Design a simple open hold for a patient's hand, fitted at the end of a bar on an arm brace. The hand slips in from one side and rests there while a motor bends the elbow.

The bar is 15 mm wide and 4.76 mm thick, with two M4 threads 20 mm apart on its centre line; take their midpoint as datum. Screws are M4 × 6 button heads, 7.6 mm across, put in from the hand's side with a straight hex key. Allow for hands up to 35 mm thick. Users may close the open side with a 32 mm strap, 2 mm thick.

The hand can push with 23 N anywhere on the part. It touches skin, gets sweaty and is wiped down. One goes in every box, so 3,000 a year.

One strip of sheet bent to a hook does the whole job: 5052-H32, which bends well, 1.9 mm thick and 45 mm wide. It is laser-cut, then the foot is bent by 50° and the hook rolled by a further 130° at 16 mm inside radius. The lip ends parallel to the foot with 40 mm between them.

The two 4.5 mm holes lie 13 mm outside the tip of the lip, so a hex key goes straight in.

The worst push is at the hook's farthest point, 56 mm from the screws: 23 N gives 1.3 N·m. Between the holes' remaining 36 mm of width, 36 × 1.9² / 6 = 21.7 mm³, that is about 60 MPa.

A 36 × 4 mm slot near each end takes the strap. Corners are rounded at 7 mm, and the piece is tumbled before powder coating so no sharp edge meets the skin.

CAD program (OpenSCAD, mm):

```openscad
// Hand cuff. x = 0 is the foot's free end; the datum midway between the bar's threads lies at x = 26, y = 0, and z = 0 is the foot's face on the bar.

$fn = 96;

eps = 0.01;
SLOT_W = 4;
BAR_SCREW_YS = [21, 41];
HAND_CUFF_T = 1.9;
HAND_CUFF_W = 45;
HAND_CUFF_OUT = 26;
HAND_CUFF_PATH = [[57, 50, 4], [16, 130, 16]];  // run, bend angle, inner radius
HAND_CUFF_LIP = 19;
CORNER = 7;
SLOT_L = HAND_CUFF_W - 9;

foot = HAND_CUFF_PATH[0];
palm = HAND_CUFF_PATH[1];
turned = foot[1] + palm[1];  // 180: the lip lies parallel to the foot

// The bends' centres, in the side view
foot_hinge = [foot[0], HAND_CUFF_T + foot[2]];
palm_rise = palm[2] - foot[2];
palm_hinge = foot_hinge + [
    palm[0] * cos(foot[1]) - palm_rise * sin(foot[1]),
    palm[0] * sin(foot[1]) + palm_rise * cos(foot[1])
];
lip_end = palm_hinge + [-HAND_CUFF_LIP, palm[2]];

// Points around a bend, between two headings of the strip
function arc(centre, radius, from, to, steps = 48) = [
    for (i = [0:steps])
        let (a = from + (to - from) * i / steps)
            centre + radius * [sin(a), -cos(a)]
];

module side_profile() {
    polygon(concat(
        [[0, 0]],
        arc(foot_hinge, foot[2] + HAND_CUFF_T, 0, foot[1]),
        arc(palm_hinge, palm[2] + HAND_CUFF_T, foot[1], turned),
        [lip_end + [0, HAND_CUFF_T], lip_end],
        arc(palm_hinge, palm[2], turned, foot[1]),
        arc(foot_hinge, foot[2], foot[1], 0),
        [[0, HAND_CUFF_T]]
    ));
}

module through_sheet() {
    translate([0, 0, -eps])
        linear_extrude(HAND_CUFF_T + 2 * eps)
            children();
}

// Strap slot and rounded corners of a free end at x = 0
module end_cuts() {
    through_sheet() {
        hull()
            for (s = [-1, 1])
                translate([7, s * (SLOT_L - SLOT_W) / 2])
                    circle(d = SLOT_W);

        for (m = [0, 1])
            mirror([0, m])
                difference() {
                    translate([-eps, HAND_CUFF_W / 2 - CORNER])
                        square([CORNER + eps, CORNER + eps]);
                    translate([CORNER, HAND_CUFF_W / 2 - CORNER])
                        circle(CORNER);
                }
    }
}

module bar_screw_holes() {
    through_sheet()
        for (s = [-1, 1])
            translate([HAND_CUFF_OUT, s * (BAR_SCREW_YS[1] - BAR_SCREW_YS[0]) / 2])
                circle(d = 4.5);
}

difference() {
    rotate([90, 0, 0])
        linear_extrude(HAND_CUFF_W, center = true)
            side_profile();

    end_cuts();
    translate([lip_end[0], 0, lip_end[1]])
        end_cuts();
    bar_screw_holes();
}
```
